- Passes 500 A into a moving 1.2 mm steel welding wire and aims it at the seam. It's the part that wears fastest, changed at the robot with a spanner.
- Datum: the flat front face of the tip holder, 14.2 mm in diameter.
- Holder: M8 x 1.25 female thread, 12 mm deep from the datum, drilled to 14 mm.
- Wire liner: 4.6 mm outside, 2.0 mm bore, ending 11 mm behind the datum. The wire must thread itself from there into the tip.
- Nozzle: its face lies 21 mm ahead of the datum, with a 16 mm mouth; the tip should end about 1 mm inside.
- Tightened to 3 N m. It runs at an estimated 250 °C.
- 500 a year with new torches, plus spares.

Current comes in and heat leaves through the thread and the shoulder, so the tip is a copper alloy, CuCrZr, and has a 10 mm body that seats flat on the holder. The shoulder outside the thread gives 28 mm² of contact.

The body is 20 mm long, which puts its end 1 mm inside the nozzle. The nose tapers to 6 mm, to leave room for gas in the 16 mm mouth. The M8 end reaches 10 mm into the holder and stops 1 mm short of the liner. There a 60 degree funnel, 4.4 mm wide, catches the wire from the liner's 2 mm bore.

The wire bore is 1.4 mm, 0.2 mm over the wire. Two flats take an 8 mm spanner. A relief behind the shoulder lets the tip seat fully; at 3 N m the pull is about 1.9 kN (T/0.2d), or 63 MPa over its 30 mm².

It is turned from hollow drawn stock, since a 1.4 mm hole 30 mm deep is slow to drill.

CAD program (CadQuery, mm):

```python
"""Contact tip. z runs back from its front end; the datum, the holder's front face, lies at z = 20."""

import math
import cadquery as cq

LEAD_IN = 0.5
RELIEF_WIDTH = 2
FUNNEL = 60  # included angle of the cone that the wire slides into
TIP_LENGTH, TIP_BODY, TIP_D = 30, 20, 10
TIP_NOSE_D, TIP_NOSE = 6, 9
TIP_THREAD = 8
TIP_RELIEF_D = 6.3
TIP_BORE, TIP_FUNNEL_D = 1.4, 4.4  # drawn into the stock, with no step from funnel to nose
TIP_FLATS, TIP_FLATS_TO = 8, 15  # for an 8 mm spanner


def cone(large, small, angle=118):
    """Length of a drill's cone between two diameters."""
    return (large - small) / 2 / math.tan(math.radians(angle / 2))


TIP_OUTSIDE = [
    (TIP_NOSE_D - 2 * LEAD_IN, 0), (TIP_NOSE_D, LEAD_IN), (TIP_D, TIP_NOSE), (TIP_D, TIP_BODY), (TIP_RELIEF_D, TIP_BODY),
    (TIP_RELIEF_D, TIP_BODY + RELIEF_WIDTH), (TIP_THREAD, TIP_BODY + RELIEF_WIDTH),
    (TIP_THREAD, TIP_LENGTH - (TIP_THREAD - TIP_RELIEF_D) / 2), (TIP_RELIEF_D, TIP_LENGTH)]
TIP_INSIDE = [(TIP_BORE, 0), (TIP_BORE, TIP_LENGTH - cone(TIP_FUNNEL_D, TIP_BORE, FUNNEL)), (TIP_FUNNEL_D, TIP_LENGTH)]

flats = (
    cq.Workplane("XY")
    .pushPoints([(0, TIP_FLATS), (0, -TIP_FLATS)])
    .rect(TIP_D, TIP_FLATS)
    .extrude(TIP_FLATS_TO)
)

tip = (
    cq.Workplane("XZ")
    .polyline([(d / 2, z) for d, z in TIP_OUTSIDE + TIP_INSIDE[::-1]])
    .close()
    .revolve(360, (0, 0, 0), (0, 1, 0))
    .cut(flats)
)

result = tip
```
